- Foot on the left side of a robot's torso shell: it stands on the deck and ties the shell down.
- Datum: the deck's top face, and the robot's upright middle plane. The deck's edge is 236 mm out, but from 34 mm behind the shell's joint it curves in, to 231 mm out at 50 mm behind. It is broken by an open slot 46 wide, centred 10 mm ahead of the joint.
- Shell: two 3.5 mm ABS halves that meet at this spot. Their inner face leans in, from about 250 mm out at deck level to 236 mm out at 27 mm up, and curves lengthwise. A joining strip starts 29 mm up.
- Below the deck a steel bracket shows a flat face 237 mm out, with two M4 threads 40 apart, 23 mm down. The shell is lowered onto it from above.
- An outer skirt leaves room to 255 mm out.
- The 5 kg torso stands on four feet; pushes of 100 N.
- 100 a year.

One face must follow a wall that curves both ways, and only 100 are needed. Sintered PA12 gives that face without a tool.

The upper block is 100 mm long and 27 mm high. It bonds across the joint of the two halves, with 0.2 mm left for adhesive, and ends 2 mm under the joining strip. It reaches inward to 226 mm, so a strip 10 mm deep stands on the deck, on both sides of the slot, and carries the weight. Toward its rear end the deck's curve narrows it to 5 mm.

From it a tongue, 64 wide and 6 thick, hangs down outside the bracket's face. Its lower inner edge has a 3 mm chamfer, which guides the shell over the bracket as it comes down. Formed shells scatter in size, so the screw holes are slots, 4.5 high and 8.5 long, that allow about 2 mm of shift fore and aft. An M4 head, 7 mm wide, bears on only 9 mm² beside such a slot: 1 kN of clamping would press the nylon there with over 100 MPa, and crush it. So each screw gets a wide washer, 15 x 1.2, which brings this down to 7 MPa, and is 12 mm long, to fill the thread in the 4 mm bracket: tongue, washer and bracket take 11.2 mm. Outside the tongue there is still room for washers and screw heads under the skirt: they end 248 mm out.

The model, in build123d:

```python
"""Side lug left.

x is forward from the shell's joint, y outward from the robot's middle plane, z up from the floor; the deck's top face lies at z = 403.
"""

import functools
import math
from build123d import *

WALL = 3.5
DRAFT = 1.5
GLUE = 0.1
SEAM_Z = 403
SIDE_STRIP = (432, 1055)
BODY = [
    (0, 293, 293, 293, 2, 2),
    (46, 293, 293, 293, 2, 2),
    (112, 305, 303, 304, 2, 2),
    (176, 314, 303, 305, 2, 2),
    (240, 318, 292, 301, 2, 2),
    (310, 312, 268, 288, 2, 2),
    (400, 287, 230, 255, 2, 2),
    (480, 244, 189, 214, 2, 2),
    (550, 204, 157, 175, 2, 2),
    (620, 179, 142, 152, 2.1, 2.1),
    (700, 169, 139, 146, 2.2, 2.3),
    (780, 158, 137, 143, 2.3, 2.5),
    (840, 150, 138, 143, 2.5, 2.8),
    (900, 146, 143, 156, 3.3, 3.4),
    (970, 146, 150, 162, 4.4, 4.2),
    (1040, 148, 156, 163, 5.8, 4.8),
    (1105, 150, 159, 163, 8, 5),
    (1147, 145, 149, 162, 8, 4.4),
    (1180, 117, 117, 152, 5, 3.3),
    (1202, 80, 77, 112, 2.7, 2.3),
    (1212, 61, 61, 66, 2, 2),
    (1226, 57, 57, 57, 2, 2),
    (1238, 57, 57, 57, 2, 2),
    (1254, 57, 57, 57, 2, 2),
    (1275, 57, 57, 57, 2, 2),
]
DECK_W = 472
LUG_W = 100
BRACKET_W = 64
BRACKET_Y = DECK_W / 2 + 1
TONGUE_T = 6
BODY_SCREW_PITCH = 40
BODY_SCREW_Z = 380
CLEAR = {3: 3.4, 4: 4.5, 5: 5.5, 6: 6.6, 8: 9}  # clearance holes to ISO 273


def blend(rows):
    """Gives the row at any place u, counted in rows, on curves that pass through the rows and never overshoot them."""
    steps = [math.hypot(b[0] - a[0], max(abs(v - u) for u, v in zip(a[1:4], b[1:4]))) for a, b in zip(rows, rows[1:])]
    rates = [[(v - u) / h for u, v in zip(a, b)] for a, b, h in zip(rows, rows[1:], steps)]
    inner = [[3 * (g + h) / ((2 * h + g) / p + (h + 2 * g) / q) if p * q > 0 else 0 for p, q in zip(a, b)] for a, b, g, h in zip(rates, rates[1:], steps, steps[1:])]
    slopes = [rates[0], *inner, rates[-1]]

    def row(u):
        k = min(max(int(u), 0), len(steps) - 1)
        t, h = u - k, steps[k]
        return [(1 + 2 * t) * (1 - t) ** 2 * a + t * (1 - t) ** 2 * h * p + t * t * (3 - 2 * t) * b + t * t * (t - 1) * h * q for a, b, p, q in zip(rows[k], rows[k + 1], slopes[k], slopes[k + 1])]

    return row


body_row = blend(BODY)


def outline(row, angle):
    """The point of a row's section at an angle: along its reach, and across."""
    c, s = math.cos(math.radians(angle)), math.sin(math.radians(angle))
    reach, n = (row[1], row[4]) if c > 0 else (row[2], row[5])
    k = (abs(c) ** n + abs(s) ** n) ** (-1 / n)
    return reach * k * c, row[3] * k * s, n


def body_point(u, angle, rows=body_row):
    """Full sections lean in from the parting, for draft."""
    row = rows(u)
    x, y, n = outline(row, angle)
    return Vector(x, y * (1 - min(n - 2, 1) * math.tan(math.radians(DRAFT)) * abs(x) / row[3]), row[0])


def surface(point, u, angle, inset=0.0):
    """A point that lies inset under a surface, and the normal there."""
    normal = (point(u, angle + 0.005) - point(u, angle - 0.005)).cross(point(u + 0.001, angle) - point(u - 0.001, angle)).normalized()
    return point(u, angle) - normal * inset, normal


def spline(points, closed=False):
    return Edge.make_spline(points, periodic=closed, parameters=list(range(len(points) + closed)))


@functools.cache
def half_body(first, last, facing, inset, spans=16, point=body_point):
    """The half of the body that faces an angle, between two rows. It runs on past its parting, with draft."""
    ahead = Vector(1, 0, 0).rotate(Axis.Z, facing)
    side, wires, count = Vector(0, 0, 1).cross(ahead), [], 3 * (last - first)
    for i in range(count + 1):
        points = [surface(point, first + i / 3, facing + 89.99 * (2 * j / spans - 1), inset)[0] for j in range(spans + 1)]
        step = (points[1] - points[0]).length
        ways = [(side * way * math.tan(math.radians(2 * DRAFT)) - ahead) * step for way in (-1, 1)]
        points = [points[0] + ways[0] * 2, points[0] + ways[0], *points, points[-1] + ways[1], points[-1] + ways[1] * 2]
        if i in (0, count):
            points = [Vector(p.X, p.Y, points[0].Z) for p in points]
        wires.append(Wire([spline(points), Edge.make_line(points[-1], points[0])]))
    return Solid.make_loft(wires)


def zone(x=(-500, 500), y=(-500, 500), z=(-100, 1600)):
    return Solid.make_box(x[1] - x[0], y[1] - y[0], z[1] - z[0], Plane((x[0], y[0], z[0])))


@functools.cache
def make_side_lug_left():
    """Bonded across the body's seam, it stands on the deck, and its tongue is screwed to the deck bracket from outside"""
    with BuildPart() as lug:
        with BuildSketch(Plane.XZ.offset(-BRACKET_Y)):
            with Locations((0, SEAM_Z)):
                Rectangle(BRACKET_W, SEAM_Z - BODY_SCREW_Z + 10, align=(Align.CENTER, Align.MAX))
            with Locations((0, BODY_SCREW_Z)), GridLocations(BODY_SCREW_PITCH, 0, 2, 1):
                SlotCenterToCenter(4, CLEAR[4], mode=Mode.SUBTRACT)  # for M4 x 12 screws, each on a washer 15 x 1.2
        extrude(amount=-TONGUE_T)
        chamfer(lug.edges().filter_by(Axis.X).group_by(Axis.Z)[0].sort_by(Axis.Y)[0], 3)
        add(half_body(5, len(BODY) - 1, 90, WALL + 2 * GLUE, 32) & zone(x=(-LUG_W / 2, LUG_W / 2), y=(DECK_W / 2 - 10, 500), z=(SEAM_Z, SIDE_STRIP[0] - 2)))
    return lug.part


result = make_side_lug_left()
```
